A rod end on a rover's levelling linkage is bolted to the side of an aluminium arm by an M6 screw, and it must be free to tilt. Work out what goes between ball and arm.

The rod end's ball is 12.7 mm across and 9 wide over its flats. Its housing is 20 mm across and 6.75 thick. In use the housing tilts up to 8 degrees towards the arm. The link pulls sideways with up to 900 N at the ball's centre, and the screw clamps with about 3 kN. It is out in dust and rain. Each rover has four such joints, so we need eight a year.

With the ball directly on the arm, the housing clears it by only (9 - 6.75) / 2 = 1.1 mm and touches at about 6.5 degrees. A ring, 3 mm long, raises the gap to 4.1 mm. At 8 degrees the rim drops 1.4 mm and stays well clear. A longer ring would only lengthen the lever on the screw, which is now 7.5 mm to the ball's centre.

At the ball the outside is 9 mm, matching the ball's flat, so it never reaches the housing. The bore is 6.1 for the screw. On the arm, 9 mm is too small. With 0.3 mm chamfers the end faces of a plain 9 mm ring keep 20 mm², and 3 kN presses them with about 150 MPa. At 900 N the pull adds 6.8 N m of bending, or 195 MPa at the edges. One edge lifts, and the other presses the arm with at least 345 MPa, while 6061-T6 aluminium yields at about 275. So a plain ring sinks in and the screw loses its clamp. At 3 kN, friction at 0.15 also holds only 450 N of the 900, so the ball slips.

The ring therefore has a foot 14 mm across on the arm, with a rim 1 mm high, and tapers from there to 9 at the ball. At 8 degrees the housing passes about 2 mm over the foot's rim. The joint's designer is asked to have the screw clamp with 6.5 kN instead of 3, at about 8 N m; an M6 screw of A2-70 yields at 9 kN. The foot then presses the arm with about 90 MPa at most, no edge lifts, and friction holds 975 N. That is only 8% over the pull, so the joint must still be tested at full load. The ball's end of the ring takes up to 440 MPa, so the bar is stainless steel 420, tempered to a yield of 600 MPa. The ring is turned from it and faced at both ends so the screw is not bent.

The part in build123d (millimetres):

```python
"""Ball spacer, of tempered stainless steel 420. Its foot lies on the arm, at z = 0."""

from math import dist
from build123d import *

BALL_HOLE = 6.1
BALL_SPACER = 3


def profile(*points):
    """Half section of a round piece: (radius, z), or (radius, z, chamfer)."""
    corners = []
    for before, p, after in zip(points[-1:] + points[:-1], points, points[1:] + points[:1]):
        if len(p) == 2:
            corners.append(p)
        else:
            corners += [tuple(a + (b - a) * p[2] / dist(p[:2], q[:2]) for a, b in zip(p[:2], q[:2])) for q in (before, after)]
    with BuildSketch(Plane.XZ) as sketch:
        Polygon(*corners, align=None)
    return sketch.sketch


bore = BALL_HOLE
outside = 9  # at the ball
foot, rim = 14, 1  # across the foot, and the height of its straight edge
length = BALL_SPACER

with BuildPart() as spacer:
    revolve(profile((bore / 2, 0, 0.3), (foot / 2, 0, 0.3), (foot / 2, rim), (outside / 2, length, 0.3), (bore / 2, length, 0.3)), Axis.Z)

result = spacer.part
```
